The last piece of a robot arm carries tools of 5 kg, with up to 34 N m, on a face to ISO 9409-1-50-4-M6. Heights count from that face. At 27.5 mm it meets a 75 mm coupling ring, which has a 55 mm pilot 1.5 mm long and eleven countersunk M3 screws on a 62 mm circle, 30° apart from 15°, measured from the tool's dowel. Inside lies a round circuit board, 53 mm across, held by three M2 screws on a 45 mm circle at 22.5, 157.5 and 270°, with room for coiled wires above it. An M8 x 0.5 socket for the tool's cable enters from the side at 180°, 19 mm up. Splashes and bare hands reach the outside. 2,000 a year.

The standard fixes the face: a 63 mm register, a 31.5 mm recess, four M6 and a 6 mm dowel hole on a 50 mm circle. The rest is a cup behind it, so I turn it from 6061 bar, drill it and anodise it.

The cup is 55 mm in diameter, which takes the ring's pilot and leaves a 10 mm wall. That wall holds the eleven M3 threads and the socket's thread. A 12 mm spot face gives the socket a flat seat on the round outside.

The board lies on a ledge 14 mm above the tool face. Inside 39 mm the floor drops 2 mm more, which clears the board's underside and still leaves 6 mm of metal over the recess. The M6 holes lie under the ledge, where the floor is thickest, so they end blind and no splash gets in.

34 N m of tilt loads one M6 with about 4 x 34 / (4 x 0.05) = 680 N, little for 9.7 mm of thread.

The part in build123d (millimetres):

```python
"""Tool flange. The tool face lies at z = -94 and looks down, so a height in the brief is z + 94; the dowel hole is on +x, at 0 degrees.

MODULES holds the sizes of the arm's joints; this part takes only seam_r and couple_r of the small ones."""

import math
from types import SimpleNamespace
from build123d import *

TOOL_FACE = 94
PITCH = {2: 0.4, 2.5: 0.45, 3: 0.5, 4: 0.7, 5: 0.8, 6: 1, 8: 1.25}  # ISO 261, coarse
DRILL_POINT = 140
DOWEL_D = 6
SHAFT_PRESS = 0.012
EDGE, SEAM_EDGE = 0.4, 0.3  # lead-in chamfer and break on edges that a hand meets; the break beside a seam
MODULES = dict(  # (J1 to J3, J4 to J6)
    name=("Large", "Small"),
    barrel_r=(60, 39),
    skirt_r=(59, 38.2),  # below the arched step
    arch=((-59, -41), (-42.5, -29)),  # the step at the back, and at the sides
    seam_r=(58, 37.5),  # branch, sliding ring and band
    blend=(6, 5),
    front=(-64.5, -46),
    rim_z=(50, 31.5),
    rim_slant=(13, 15),
    branch_x=(67, 47),
    seat_x=(62, 43),  # floor of the coupling recess
    lands=(((0, 18.6), (21.5, 39), (42, 53.5)), ((0, 11.8), (13.8, 24), (26, 34))),  # pockets between the side face's rings
    pocket_floor=(27, 19),
    side_rib=(2.6, 1.8),
    window=((-12, 28, 16), (-8, 17, 12)),  # for the wires: from z, to z, width
    # coupling
    flange_r=(55.5, 35.5),
    flange_play=(0.1, 0.06),  # in its recess
    out_z=(-78.5, -59.5),
    flange_t=(7, 5.5),
    relief_r=(43.5, 26.3),  # the flange bears outside this step
    hub_r=(44, 27),
    couple_r=(49.5, 31),
    couple_step=(27, 30),  # degrees; the large ones stand closer, where the barrel's wall is thick enough behind their holes
    couple_m=(5, 3),
    couple_len=(16, 12),
    entry_d=(10, 7),
    slide_z=(-66, -50.3),  # sliding ring's outer face
    slide_play=(0.4, 0.25),
    band_stretch=(1.1, 0.8),  # how far the flange widens the rubber band's radius: 2 and 2.3 %, and 0.8 % for the widest moulding at 70 C
    # hat-type strain wave gear and its crossed roller bearing
    gear_size=(25, 14),
    gear_ratio=(120, 100),
    gear_r=(55, 35),
    gear_pcr=(51, 32),
    gear_m=(4, 3),
    gear_len=(30, 22),
    ribs=(12, 8),  # one behind each gear screw
    rib_w=(7, 6),
    spline_z=(-65, -47),
    spline_w=(10, 6),
    spline_r=(42.5, 25),
    spline_pcr=(38.5, 22),
    spline_at=([22.5 * (k + 0.5) for k in range(16)], (30, 60, 120, 150, 210, 240, 300, 330)),
    spline_len=(25, 20),
    teeth_r=(31.8, 17.8),
    race_r=(44.5, 26.5),
    race_z=(-53, -40),  # outer ring's front
    brim_t=(3.3, 2.5),
    web_z=(-31, -23.5),
    web_t=(5, 4),
    # motor shaft
    shaft_bore=(20, 11),
    nose_seal=((25, 35, 4), (14, 22, 4)),  # bore, outside, width
    cam_d=(28, 16),
    cam_press=(0.03, 0.026),  # p5 in the wave generator's H6 bore: at its loosest it carries 9 and 3 N m, without play
    cam_flats=(25.6, 14.4),  # they back the press fit, since the brake acts through it
    cam_clip=((28, 1.5, 26.6, 3.2), (16, 1, 15.2, 2.2)),  # DIN 471: shaft, thickness, groove, width
    web_seal=((32, 42, 4), (19, 27, 4)),  # its track is smaller than the bearing that passes over it
    seal_z=(-31, -27.5),  # the small one stands in a boss, inside the flexspline
    front_bearing=((35, 47, 7), (20, 32, 7)),  # 6807, 6804
    front_press=(0.02, SHAFT_PRESS),  # this fit holds the shaft against the wave generator's thrust; the large one is m5, in a C3 bearing
    rear_bearing=((30, 42, 7), (17, 26, 5)),  # 6806, 6803
    rear_z=(22.5, 13),
    preload_spring=((36, 41.6, 0.45, 4, 1.2, 2, 90), (21, 25.6, 0.35, 3, 1.2, 1.8, 40)),  # bore, outside, strip, waves, height fitted and free, newtons
    tail_d=(26, 15),
    # frameless motor
    stator_r=(42.5, 25),
    gap_r=(31.5, 17.5),
    rotor_bore=(51, 26),
    stack_z=(-13.5, -11.5),
    stack=(23, 14),
    winding=(5.5, 4),
    stator_rim=(2.2, 1.6),
    lead=((36.5, 62, 6), (22, 90, 3.6)),  # stiff, potted sleeve: radius, angle, diameter
    # pin brake
    brake_z=(15.2, 7.5),
    brake_t=(1.5, 1.2),
    brake_r=((23.5, 29), (14, 18.5)),  # root, tip
    brake_tooth=((5.5, 3.5, 5), (9.5, 5.5, 1)),  # half angles of foot and crest, radius at the root; a slim tooth springs on the pin
    # A wave spring presses the wheel, between two bronze washers that turn with the shaft, against a ring nut. On a torque gauge the nut is set
    # to slip at 1.8 and 0.3 N m, and is locked: 218 and 30 N m at the joint, twice the loaded arm's weight and under the gear's momentary peak.
    # It is drawn for a friction of 0.2; 0.45 of travel each way covers 0.15 to 0.3. A tenth of wear costs 8 and 9 % of the torque.
    brake_washer=((46, 0.8, 33.2), (27, 0.5, 18.6)),  # outside, thickness, across the shaft's flats
    brake_spring=((35.6, 46, 0.5, 4, 2, 3.3, 220), (20.4, 27, 0.35, 3, 1.8, 2.9, 65)),  # bore, outside, strip, waves, height fitted and free, newtons
    brake_thread=((35, 0.75), (20, 0.5)),  # and its pitch
    brake_nut=((2.5, 2.5), (1.8, 1.5)),  # thickness, holes for the pin spanner
    pin=((28, 322), (18, 322)),  # radius, angle
    pin_d=(6, 4),
    solenoid=((16, 14), (11, 12)),  # diameter, height
    nose=((10, 1), (7, 0.5)),  # its thread and pitch; it guides the pin down to the carrier's underside
    # carrier, posts and board
    carrier_z=(24, 14),
    carrier_top=(33, 21),
    carrier_r=(54.5, 34.6),
    carrier_pcr=(49, 30),
    carrier_at=((15, 105, 165, 195, 255, 345), (22.5, 112.5, 247.5, 337.5)),
    carrier_len=(12, 10),
    wall_r=(54.5, 34.6),  # inside, at the web
    post_r=(47, 31),
    post_at=((45, 135, 225, 315), (60, 180, 300)),
    post_h=(20, 15),
    board_r=(53, 35),
    entry_x=(47.5, 30),  # the board has a grommet in its middle, and a slit one in a keyhole over the notch
    notch=((43, 14), (26.5, 12)),  # for the wires, in the carrier: from x, width
    # sockets on the board: angle of a frame, the mouth's x and y in that frame, and the way that it faces there
    sockets=(
        dict(J1=(0, 26, 10, 0), J2=(215, 25, 0, 180), J3=(0, 28, -9, 0), J4=(270, 23, 0, 180), J5=(82, 32, 15, -90), J6=(240, 24.5, 8, -90), J7=(240, 36, 8, -90), J8=(10, 29, 6, -90)),
        dict(J1=(0, 15, 9, 0), J2=(215, 20, 0, 180), J3=(0, 16, -8, 0), J4=(270, 19, 0, 180), J5=(120, 21, 6.5, -90), J6=(255, 16.5, 7, -90), J7=(255, 27, 7, -90), J8=(20, 22, 7, -90))),
    # leads of motor, brake, motor encoder and output encoder: length, and the loop that lets the board be lifted to unplug them
    leads=(
        ((72, (17, 25, 40), (24, 18, 41), (31, 24, 43), (26, 35, 46), (15, 36, 48)),
         (66, (33, -8, 42), (38, -2, 40), (31, 5, 39), (24, -1, 41), (28, -7, 46), (32, -2, 50)),
         (73, (-16, -25, 36), (-12, -37, 36), (-20, -44, 38), (-27, -37, 42), (-22, -30, 48)),
         (67, (-19, -22, 40), (-27, -27, 41), (-35, -21, 43), (-28, -14, 47), (-17, -18, 50))),
        ((64, (3, 18, 25), (10, 14, 25), (15, 19, 26), (9, 26, 27), (2, 30, 29), (-4, 24, 32)),
         (58, (23, -2, 28), (24.5, 5, 25), (20, 10, 24), (15, 4, 25), (18, -2, 29), (22, 3, 32)),
         (67, (-9, -18, 23), (0, -21, 23), (1, -29, 23), (-8, -30, 25), (-16, -27, 28), (-12, -24, 33)),
         (61, (-13, -18, 27), (-20, -22, 26), (-28, -15, 27), (-22, -9, 31), (-11, -15, 33)))),
    branch_lengths=(((30, 30), (26, 28)), ((24, 25), (23, 25))),  # of power and CAN: from the notch, from the tube
    # cable tube and encoders
    tube_d=(18, 10),
    bundle_d=(4.3, 3.2),  # two power wires and the twisted CAN pair
    can_aside=(1.25, 0),  # in the grommets the thick power wires push the CAN pair off centre
    disc_r=(19, 12),  # the tube's hub
    disc_t=(3, 2),
    disc_pcr=(14.5, 9),
    disc_m=(3, 2),
    disc_len=(8, 6),
    disc_boss=(22, 13),
    ring_r=(17, 10),  # the carrier lifts off over them
    # cap
    cap_top=(80, 57.5),
    cap_edge=(4, 5),
    cap_gate=(10, 5),
    # at the output
    rated=(133, 13.5),
    peak=(207, 34),
    momentary=(376, 66),  # what the gear bears in an emergency stop
    speed=(150, 180),
)
LARGE, SMALL = SIZES = [SimpleNamespace(**{key: pair[k] for key, pair in MODULES.items()}) for k in (0, 1)]
TOOL_SPLIT, TOOL_STEP, TOOL_FLOOR, TOOL_LEDGE = -66.5, -87.5, -82, -80
TOOL_REGISTER, TOOL_RECESS, TOOL_PCR, TOOL_AT = 63, 31.5, 25, (45, 135, 225, 315)
TOOL_ROOM = 55
LEDGE_R = TOOL_ROOM / 2 - 8  # inner edge of the ledge that the tool board lies on
RING_AT = range(15, 345, 30)  # eleven countersunk screws
TOOL_BOARD_PCR = 22.5
TOOL_BOARD_AT = (22.5, 157.5, 270)
TOOL_SOCKET_Z, TOOL_SOCKET_M = -75, 8
UP = (Align.CENTER, Align.CENTER, Align.MIN)
DOWN = (Align.CENTER, Align.CENTER, Align.MAX)
FLIP = Rot(180, 0, 0)


def tan(degrees):
    return math.tan(math.radians(degrees))


def polar(r, angle):
    return r * math.cos(math.radians(angle)), r * math.sin(math.radians(angle))


def around(r, angles, z=0, turn=Rot()):
    """Places on a bolt circle; with FLIP they look down."""
    return [Pos(*polar(r, a), z) * turn for a in angles]


def corners(profile):
    """The points of a half section (r, z), where a third number chamfers that corner."""
    points = []
    for k, (r, z, *cut) in enumerate(profile):
        for other in (profile[k - 1], profile[(k + 1) % len(profile)]) if cut else ():
            share = cut[0] / math.hypot(other[0] - r, other[1] - z)
            points.append((r + (other[0] - r) * share, z + (other[1] - z) * share))
        if not cut:
            points.append((r, z))
    return points


def section(profile, plane=Plane.XZ):
    with BuildSketch(plane) as half:
        with BuildLine():
            Polyline(*corners(profile), close=True)
        make_face()
    return half.sketch


def turned(profile):
    with BuildPart() as body:
        revolve(section(profile), Axis.Z)
    return body.part


def sleeve(bore, outside, z0, z1):
    return turned([(bore / 2, z0), (outside / 2, z0), (outside / 2, z1), (bore / 2, z1)])


def drill_depth(m, depth):
    """Depth to which the tap drill cuts its full diameter for a blind thread."""
    return depth + 1.6 * PITCH[m]


def blind(d, depth):
    return turned([(0, 0), (d / 2, 0), (d / 2, -depth), (0, -depth - d / 2 / tan(DRILL_POINT / 2))])


def tapped(m, depth):
    """A blind tapped hole that goes down from z = 0."""
    return blind(m - PITCH[m], drill_depth(m, depth)) + sleeve(0, m, -depth, 0)


def tool_flange_profile():
    r, room, face = SMALL.seam_r, TOOL_ROOM / 2, -TOOL_FACE
    return [(0, face + 6), (TOOL_RECESS / 2, face + 6), (TOOL_RECESS / 2, face, EDGE), (TOOL_REGISTER / 2, face, 0.5), (TOOL_REGISTER / 2, TOOL_STEP),
            (r, TOOL_STEP, 0.8), (r, TOOL_SPLIT, SEAM_EDGE), (room, TOOL_SPLIT, EDGE), (room, TOOL_LEDGE), (LEDGE_R, TOOL_LEDGE), (LEDGE_R, TOOL_FLOOR), (0, TOOL_FLOOR)]


TOOL_SOCKET_AT = Pos(0.5 - SMALL.seam_r, 0, TOOL_SOCKET_Z) * Rot(0, -90, 0)

with BuildPart() as body:
    revolve(section(tool_flange_profile()), Axis.Z)
    with Locations(around(TOOL_PCR, TOOL_AT, -TOOL_FACE, FLIP)):
        add(tapped(6, 9.7), mode=Mode.SUBTRACT)
    with Locations(around(TOOL_PCR, [0], -TOOL_FACE, FLIP)):
        add(blind(DOWEL_D, 7), mode=Mode.SUBTRACT)
    with Locations(around(SMALL.couple_r, RING_AT, TOOL_SPLIT)):
        add(tapped(3, 6.2), mode=Mode.SUBTRACT)
    with Locations(around(TOOL_BOARD_PCR, TOOL_BOARD_AT, TOOL_LEDGE)):
        add(tapped(2, 5.2), mode=Mode.SUBTRACT)
    with Locations(TOOL_SOCKET_AT):  # M8 x 0.5, spot-faced
        Cylinder(TOOL_SOCKET_M / 2, 12, align=DOWN, mode=Mode.SUBTRACT)
        Cylinder(6, 2, align=UP, mode=Mode.SUBTRACT)

result = body.part
```
